- Shuts the back of a signal box on a robot's cast base. Six screened cables pass through it, and their screens must be earthed all round. Datum: the box's centre.
- Box: 156 × 146 mm outside, 4 mm walls, held by M6 screws at (±70, ±65) that run through to the casting.
- Casting: flat, with a window 112 mm wide and 92 mm high, centred at (0, 6). The cables arrive through it. An M8 earth screw enters the casting at (-30, -56).
- Cables: five of 6.8 mm and one of 6.2 mm, in M12 × 1.5 metal glands, 15 mm across flats, with 6 mm of thread, fitted from the window's side.
- IP65 at the glands.
- 800 a year.

The screens' current goes from gland to plate to earth screw, so the surface has to conduct. I leave the plate bare and choose 5052 aluminium, which stands damp without paint.

The glands screw straight into it. At 6.35 mm the plate takes their whole 6 mm of thread, so they need no nuts inside the box.

Five glands stand in a row at y = 32, 21 mm apart; their hexagons are 17.3 mm over the corners, so 3.7 mm is left between them. The sixth is at (20, -26). The outermost hexagon reaches x = 50.7, inside the window's edge at 56. The earth screw has a 9 mm hole below the window, where solid casting lies behind it.

The outline is laser cut to the box's 156 × 146 mm, with 6.6 mm holes for the long screws, and the gland holes are tapped.

The part in build123d (millimetres):

```python
"""Data gland plate."""

import math
from collections import namedtuple
from build123d import *

def corners(x, y):
    return ((x, y), (-x, y), (-x, -y), (x, -y))


PITCH = {3: 0.5, 4: 0.7, 5: 0.8, 6: 1, 8: 1.25, 10: 1.5, 12: 1.75, 16: 2, 20: 2.5, 24: 3}
Holes = namedtuple("Holes", "mouths way d depth kind pitch")


def holes(plane, spots, d, depth, kind="drill", z=0.0, way=-1, pitch=None):
    mouths = tuple(plane.from_local_coords((x, y, z)) for x, y in spots)
    return Holes(mouths, plane.z_dir * way, d, depth, kind, pitch or (PITCH[d] if kind == "tap" else 0))


MIDDLE = ((0, 0),)
DRILL_STEP = 25.4 / 64
THROUGH = 4  # a tap runs so far past the end of a through hole
BOX_SIZE = (156, 146)
BOX_WALL = 4
BOX_SCREWS = corners(70, 65)
BOX_HOLE = 6.6
BOX_CORNER = 6
ENTRY_THICK = 6.35
BOX_EARTH_AT = (-30, -56)
MOTOR_ENTRIES = ((-38, 33, 25), (-20, 0, 25), (0, 33, 25), (15, 2, 20), (36, 33, 20), (38, -22, 25))
DATA_ENTRIES = (*((42 - 21 * k, 32, 12) for k in range(5)), (20, -26, 12))
MOTOR_GLAND_HOLES, DATA_GLAND_HOLES = ({f"Gland {k}": holes(Plane.XY, [(x, y)], d, ENTRY_THICK + THROUGH, "tap", way=1, pitch=1.5) for k, (x, y, d) in enumerate(entries, 1)}
                                       for entries in (MOTOR_ENTRIES, DATA_ENTRIES))
CUT = Mode.SUBTRACT


def outline(points, radius=0.0):
    with BuildSketch() as sketch:
        area = sum(a[0] * b[1] - a[1] * b[0] for a, b in zip(points, [*points[1:], points[0]]))
        Polygon(*(points if area > 0 else points[::-1]), align=None)
        if radius:
            fillet(sketch.vertices(), radius)
    return sketch.sketch


def oblong(width, height, radius=0.0, at=(0, 0)):
    return outline([(at[0] + x, at[1] + y) for x, y in corners(width / 2, height / 2)], radius)


def slab(sketch, z0, z1, mode=Mode.ADD, on=Plane.XY, draft=0.0):
    """The sketch, extruded from z0 to z1; with draft it narrows toward z1."""
    return extrude(on.offset(z0) * sketch, abs(z1 - z0), dir=on.z_dir * math.copysign(1, z1 - z0), taper=draft, mode=mode)


def turned(profile, mode=Mode.ADD, on=Plane.XY, at=MIDDLE):
    """The profile (radius, z), revolved about the plane's normal at each of the spots."""
    solid = Solid.revolve(Plane.XZ * outline(profile).face(), 360, Axis.Z)
    return add([on.location * Pos(*spot) * solid for spot in at], mode=mode)


def disc(radius, z0, z1, mode=Mode.ADD, on=Plane.XY, at=MIDDLE, draft=0.0):
    return turned([(0, z0), (radius, z0), (radius - abs(z1 - z0) * math.tan(math.radians(draft)), z1), (0, z1)], mode, on, at)


def pilot_hole(row):
    """Diameter and full depth of what is drilled ahead of a tap or reamer."""
    if row.kind == "tap":
        return round(row.d - row.pitch + 0.001, 1), row.depth + 2 * row.pitch
    return (round((row.d - 0.1) // DRILL_STEP * DRILL_STEP, 3) if row.d > 13 else row.d - 0.2, row.depth + 1) if row.kind == "ream" else (row.d, row.depth)


def point_length(d):
    return d / 2 / math.tan(math.radians(59))


def machine(seats, table):
    """Cuts the seats, then the holes."""
    for seat in seats.values():
        disc(seat.radius, 0, seat.height, CUT, seat.plane)
    for row in table.values():
        d, depth = pilot_hole(row)
        step = [(d / 2, row.depth), (d / 2, depth)] if depth > row.depth else []
        profile = [(0, -2), (row.d / 2, -2), (row.d / 2, row.depth), *step, (0, depth + (0 if row.kind == "flat" else point_length(d)))]
        tool = Solid.revolve(Plane.XZ * outline(profile).face(), 360, Axis.Z)
        add([Plane(mouth, z_dir=row.way).location * tool for mouth in row.mouths], mode=CUT, clean=False)


def box_inside():
    x, y = (size / 2 - BOX_WALL for size in BOX_SIZE)
    quarter = [(x, y - 12), (x - 8, y - 12), (x - 12, y - 8), (x - 12, y)]
    return [(sx * u, sy * v) for sx, sy in corners(1, 1) for u, v in quarter[::sx * sy]]


def box_slice(thickness, hollow, hole=BOX_HOLE):
    slab(oblong(*BOX_SIZE, BOX_CORNER), 0, thickness)
    disc(hole / 2, 0, thickness, CUT, at=BOX_SCREWS)
    if hollow:
        slab(outline(box_inside()), 0, thickness, CUT)


table = DATA_GLAND_HOLES

with BuildPart() as part:
    box_slice(ENTRY_THICK, False)
    disc(4.5, 0, ENTRY_THICK, CUT, at=[BOX_EARTH_AT])
    machine({}, table)

result = part.part
```
